This plate closes the top of a spraying quadcopter's body and carries half of the arms' bending. 300 a year.

Datum: the aircraft's centre. Four arm clamps lie under the plate on the diagonals, each 58 mm wide and from 78 to 153 mm out. Each takes M4 screws at 84 and 147 mm out, 24 mm to either side of its diagonal, and has a 5 mm dowel on the diagonal at the same two distances. Four M3 spacers stand 95 mm out, ahead, behind and to each side.

A circuit board, 112 mm square with its corners cut at 66 mm from the centre, must lift out past the fitted plate. The cover leaves 133 mm to the sides and 157 mm to the cut corners.

At full thrust each clamp pushes inward along its diagonal with 2.6 kN. Expect damp and crop chemicals. We hold no carbon fibre.

The plate works in compression, round an opening that the board dictates. I make that hatch 116 mm across, 2 mm clear of the board on every side, with its corners cut at 68 mm so that 10 mm of plate remains before each clamp.

Each 2.6 kN push splits into two sides of the frame, 1.84 kN each. At a spacer hole a side has about 70 mm of width, so a 2 mm sheet sees 1,840 / 140 = 13 MPa. The spacers steady the long sides against buckling, but between a spacer and a clamp's edge 54 mm of plate stands free. Phenolic laminate, with a modulus of 7 GPa, buckles there at pi² x 7,000 x 2² / (12 x 54²) = 8 MPa if its ends can tilt, and at about 16 MPa if the clamp holds its end quite flat, so full thrust may buckle it. I therefore choose 2 mm glass-epoxy laminate: at 20 GPa, even tilting ends hold to 23 MPa. Its weave must run along the plate's long sides, since the sheet is much softer on the slant. The plate weighs about 190 g, some 50 g more than in phenolic.

It is drilled and routed from sheet, with carbide cutters and dust extraction because of the glass; the hatch's 10 mm corner radii suit the cutter and spread the stress. The outline is 262 mm across with cut corners at 155 mm, which clears the cover by 2 mm. Dowel holes are 5.05 mm, snug, since the dowels carry the push. They bear at up to 2,600 / (2 x 5 x 2) = 130 MPa, less what the screws' grip takes. That is the weak spot that remains, and must be tested.

The part in OpenSCAD (millimetres):

```openscad
// Upper plate.

$fn = 96;

plate_t = 2;  // glass-epoxy laminate, its weave along x and y
arm_angles = [45, 135, 225, 315];  // rear right, front right, front left, rear left
upper_half = 131;
upper_corner = 155;
hatch_half = 58;  // the board comes out through it
hatch_corner = 68;
clamp_radii = [84, 147];  // a root clamp has two seats in line
clamp_pitch = 48;
pin_hole = 5.05;
spacer_r = 95;
m3_clear = 3.4;
m4_clear = 4.5;
eps = 0.1;

// A square with its corners cut at 45 degrees, `corner` from the centre.
module octagon(half, corner, radius) {
    offset(r = radius) offset(delta = -radius)
        intersection() {
            square(2 * half, center = true);
            rotate(45) square(2 * corner, center = true);
        }
}

module hole(d) {
    translate([0, 0, -eps]) cylinder(d = d, h = plate_t + 2 * eps);
}

difference() {
    linear_extrude(plate_t) octagon(upper_half, upper_corner, 5);

    translate([0, 0, -eps])
        linear_extrude(plate_t + 2 * eps) octagon(hatch_half, hatch_corner, 10);

    for (a = arm_angles, r = clamp_radii)
        rotate(a) translate([r, 0, 0]) {
            for (s = [-1, 1])
                translate([0, s * clamp_pitch / 2, 0]) hole(m4_clear);
            hole(pin_hole);
        }

    for (a = [0, 90, 180, 270])
        rotate(a) translate([spacer_r, 0, 0]) hole(m3_clear);
}
```
